This vessel tumbles 26 kg of wet abrasive and parts in a ring around a centre post, and must hold 21 L below the post's top. Heights start at its seat, angles at the chute. Six pads carry it between radii 129 and 165 mm. Beneath it a dome of 79 mm radius rises 18 mm, and a central boss 44 mm. Four tapered pegs, 26 mm across at height 56, stand on radius 62 from 100° on. A 30 mm sleeve passes up the centre; 62 mm seals press on the post at height 181 with 2.6 kN. The lid rests at height 263, 372 mm across, with a 348 mm spigot and a 6.4 mm sponge cord. An 82 mm chute bush leaves at radius 211, height 22, 46° down; its 94 mm flange lies 12.3 mm inside the outer face, over an O-ring squeezed to 3.8 mm. A strainer's 16.7 mm stem stands at radius 138, 126°. Yearly: 500.

The belly must be wider than the mouth so that the rolling load turns back, and no solid core could leave such a shape. Rotomoulding makes it in one piece, in HDPE, which resists grit and compound. The wall is 10 mm.

The bowl is 495 mm across and its neck 372 mm, 352 mm inside, which leaves 2 mm round the lid's spigot. The post's foot is a cone that clears the dome and throws the load outward; about 25 L fits below its top. Tapered sockets in the cone take the pegs. The chute leaves from a conical boss with a flat face square to its axis.

It is moulded shut, with 30 mm extra above the rim that is trimmed off. Moulded walls vary, so fits are cut: a 5 by 4.8 mm groove for the cord, an 82.3 mm chute hole with the wall faced to 8.5 mm from inside, and a recess that sets the drain strainer flush with the floor.

The model, in FreeCAD:

```python
"""Bowl."""

import math
import FreeCAD as App
import Part
from FreeCAD import Vector

FOOT_T = 3
BASE_H = 294
DECK_Z = FOOT_T + BASE_H
ROTO_EDGE_R, ROTO_INNER_R, ROTO_SKIN_R = 6, 2, 1.5
SPRING_FITTED = 84
RETAINER_FLANGE_T = 3
SPRING_Z = DECK_Z + RETAINER_FLANGE_T
PLATE_Z = SPRING_Z + SPRING_FITTED + RETAINER_FLANGE_T
DOME_H = 60
PEG_D = 20
PEG_H = 38
PEG_CIRCLE_R = 62
PEG_COUNT = 4
PEG_START = 80
PEG_CAP_T = 3
PEG_CAP_SQUEEZE = 0.4
CAST_DRAFT = 2
LEAN = math.tan(math.radians(CAST_DRAFT))
SEAT_H = 36
PAD_T = 6
BOWL_Z = PLATE_Z + SEAT_H + PAD_T
BOWL_R, BOWL_H, NECK_R, BOWL_WALL = 247.5, 263, 186, 10
BOWL_TURN = -20
POST_H, POST_HOLE_D = 181, 32  # its foot is a cone that reaches out to the pads
SOCKET_H, SOCKET_TOP_R = 64, 5  # for the plate's pegs
TRIM_H = 30  # the moulding's cap above the rim, which is cut off
BOWL_SECTION = [(0, POST_H - BOWL_WALL), (34, POST_H - BOWL_WALL, 6), (50, 50, 60), (116, 0, 30), (176, 0, 85), (229, 40, 60),
                (BOWL_R, 88, 170), (BOWL_R, 167, 150), (228, 214, 60), (NECK_R, 247, 22),
                (NECK_R, BOWL_H + TRIM_H, 14), (0, BOWL_H + TRIM_H)]
RIM_SEAL_R = NECK_R - BOWL_WALL / 2
RIM_GROOVE_W = 5
RIM_GROOVE_DEPTH = 4.8
SEAM_Z, SEAM_W, SEAM_OUT = 131, 3, 0.5  # the mould's parting line
CHUTE_R, CHUTE_Z, CHUTE_DIP = 211, 22, 46
THROAT_D = 82
THROAT_FLANGE_D = 94
CHUTE_HOLE_D, CHUTE_SEAT_D, CHUTE_SEAT_T, CHUTE_SEAT_L = THROAT_D + 0.3, THROAT_FLANGE_D + 1, 8.5, 32  # the wall is faced from inside
BOSS_BELOW, BOSS_ABOVE, BOSS_HALF_ANGLE, BOSS_CONE_L, BOSS_BLEND_R = 59, 50, 20, 225, 8
DRAIN_ANGLE, DRAIN_R, DRAIN_HOLE_D = 126, 138, 17
STRAINER_D = 30
STRAINER_T = 3
DRAIN_GASKET_FITTED = 1.6
STRAINER_SEAT_D, DRAIN_FLOOR_T = STRAINER_D + 1, BOWL_WALL - STRAINER_T - DRAIN_GASKET_FITTED
ORIGIN, Y_AXIS, Z_AXIS = Vector(0, 0, 0), Vector(0, 1, 0), Vector(0, 0, 1)
CHUTE_IN_BOWL = App.Placement(Vector(CHUTE_R, 0, CHUTE_Z), App.Rotation(Y_AXIS, 90 + CHUTE_DIP))
DRAIN_IN_BOWL = App.Placement(ORIGIN, App.Rotation(Z_AXIS, DRAIN_ANGLE)) * App.Placement(Vector(DRAIN_R, 0, 0), App.Rotation())


def outline(corners):
    """A face in the XZ plane, with each corner (x, z, radius) rounded."""
    bends = []
    for before, (x, z, *radius), after in zip(corners[-1:] + corners, corners, corners[1:] + corners[:1]):
        corner = Vector(x, 0, z)
        if any(radius):
            come = (corner - Vector(before[0], 0, before[1])).normalize()
            go = (Vector(after[0], 0, after[1]) - corner).normalize()
            half = come.getAngle(go) / 2
            reach = radius[0] * math.tan(half)
            middle = corner + (go - come).normalize() * (radius[0] * (1 / math.cos(half) - 1))
            bends.append((corner - come * reach, middle, corner + go * reach))
        else:
            bends.append((corner,))
    edges = []
    for bend, following in zip(bends, bends[1:] + bends[:1]):
        if len(bend) == 3:
            edges.append(Part.Arc(*bend).toShape())
        edges.append(Part.LineSegment(bend[-1], following[0]).toShape())
    return Part.Face(Part.Wire(edges))


def inset(corners, wall):
    """The section one wall further in; its corners run anticlockwise."""
    inner = []
    for before, (r, z, *radius), after in zip(corners[-1:] + corners, corners, corners[1:] + corners[:1]):
        come = Vector(r - before[0], z - before[1], 0).normalize()
        go = Vector(after[0] - r, after[1] - z, 0).normalize()
        shift = Vector(-come.y - go.y, come.x + go.x, 0) * (wall / (1 + come.dot(go)))
        rounded = sum(radius) - wall * math.copysign(1, come.cross(go).z)
        inner.append((r + shift.x, z + shift.y, max(rounded, ROTO_SKIN_R)) if r else (0, z + shift.y))
    return inner


def turned(corners, wall=0):
    """A section revolved about z; with wall, the room inside it."""
    return outline(inset(corners, wall) if wall else corners).revolve(ORIGIN, Z_AXIS, 360)


def ring(bore, outside, thickness):
    return Part.makeCylinder(outside / 2, thickness).cut(Part.makeCylinder(bore / 2, thickness))


def below(shape, z):
    """The part of a shape under a level."""
    return shape.common(Part.makeBox(1000, 1000, 1000, Vector(-500, -500, z - 1000)))


def crossing(shape, one, other):
    """The edges of a shape where the skins of one and other meet."""
    skins = [Part.Compound(one.Shells), Part.Compound(other.Shells)]
    edges = []
    for edge in shape.Edges:
        middle = Part.Vertex(edge.valueAt((edge.FirstParameter + edge.LastParameter) / 2))
        if all(middle.distToShape(skin)[0] < 0.01 for skin in skins):
            edges.append(edge)
    return edges


def chute_boss(wall=0):
    """A leaning cone: its underside runs along the chute, and its upper side rises into the bowl's flank."""
    half = math.radians(BOSS_HALF_ANGLE)
    apex = App.Placement(Vector(BOSS_BELOW, 0, (BOSS_BELOW + BOSS_ABOVE) / math.tan(2 * half)),
                         App.Rotation(Y_AXIS, BOSS_HALF_ANGLE))
    length = BOSS_CONE_L - wall / math.sin(half)
    cone = Part.makeCone(length * math.tan(half), 0, length, Vector(0, 0, -BOSS_CONE_L))
    boss = below(cone.transformed(apex.toMatrix()), -wall)
    end = [f for f in boss.Faces if abs(f.CenterOfMass.z + wall) < 1e-4][0]
    boss = boss.makeFillet(ROTO_INNER_R if wall else ROTO_EDGE_R, end.Edges)
    return boss.transformed(CHUTE_IN_BOWL.toMatrix())


def peg_socket(wall=0):
    """The mould's pin for one socket in the foot of the post; with wall, the hump over it."""
    foot = PEG_D / 2 + PEG_CAP_T - PEG_CAP_SQUEEZE + LEAN * (PLATE_Z + DOME_H + PEG_H - BOWL_Z)
    return turned([(0, 0), (foot, 0), (foot - LEAN * SOCKET_H, SOCKET_H, SOCKET_TOP_R), (0, SOCKET_H)], -wall)


def bowl_body(wall=0):
    """The bowl as its mould shapes it; with wall, the room inside."""
    shell = turned(BOWL_SECTION, wall).rotated(ORIGIN, Z_AXIS, 110)
    boss = chute_boss(wall)
    body = shell.fuse(boss)
    body = body.makeFillet(BOSS_BLEND_R + wall, crossing(body, shell, boss))

    socket = peg_socket(wall).translated(Vector(-PEG_CIRCLE_R, 0, 0))
    sockets = Part.Compound([socket.rotated(ORIGIN, Z_AXIS, PEG_START - BOWL_TURN + i * 360 / PEG_COUNT)
                             for i in range(PEG_COUNT)])
    pierced = body.cut(sockets)
    body = pierced.makeFillet(ROTO_INNER_R if wall else ROTO_EDGE_R, crossing(pierced, body, sockets))
    if not wall:
        body = body.fuse(turned([(BOWL_R - SEAM_OUT, SEAM_Z - SEAM_W), (BOWL_R + SEAM_OUT, SEAM_Z), (BOWL_R - SEAM_OUT, SEAM_Z + SEAM_W)]))
    return body


def hole(diameter, depth, place, top=0):
    """A cylinder that goes down from top in the frame of place."""
    return Part.makeCylinder(diameter / 2, depth, Vector(0, 0, top - depth)).transformed(place.toMatrix())


part = below(bowl_body().cut(bowl_body(BOWL_WALL)), BOWL_H)

# groove of the rim seal
groove = ring(2 * RIM_SEAL_R - RIM_GROOVE_W, 2 * RIM_SEAL_R + RIM_GROOVE_W, RIM_GROOVE_DEPTH)
part = part.cut(groove.translated(Vector(0, 0, BOWL_H - RIM_GROOVE_DEPTH)))

part = part.cut(Part.makeCylinder(POST_HOLE_D / 2, BOWL_H))

part = part.cut(hole(CHUTE_HOLE_D, BOWL_WALL + 1, CHUTE_IN_BOWL))
part = part.cut(hole(CHUTE_SEAT_D, CHUTE_SEAT_L, CHUTE_IN_BOWL, -CHUTE_SEAT_T))

# the strainer lies flush with the floor
part = part.cut(hole(DRAIN_HOLE_D, BOWL_WALL + 1, DRAIN_IN_BOWL, BOWL_WALL))
part = part.cut(hole(STRAINER_SEAT_D, BOWL_WALL, DRAIN_IN_BOWL, DRAIN_FLOOR_T + BOWL_WALL))

result = part
Part.show(result)
```
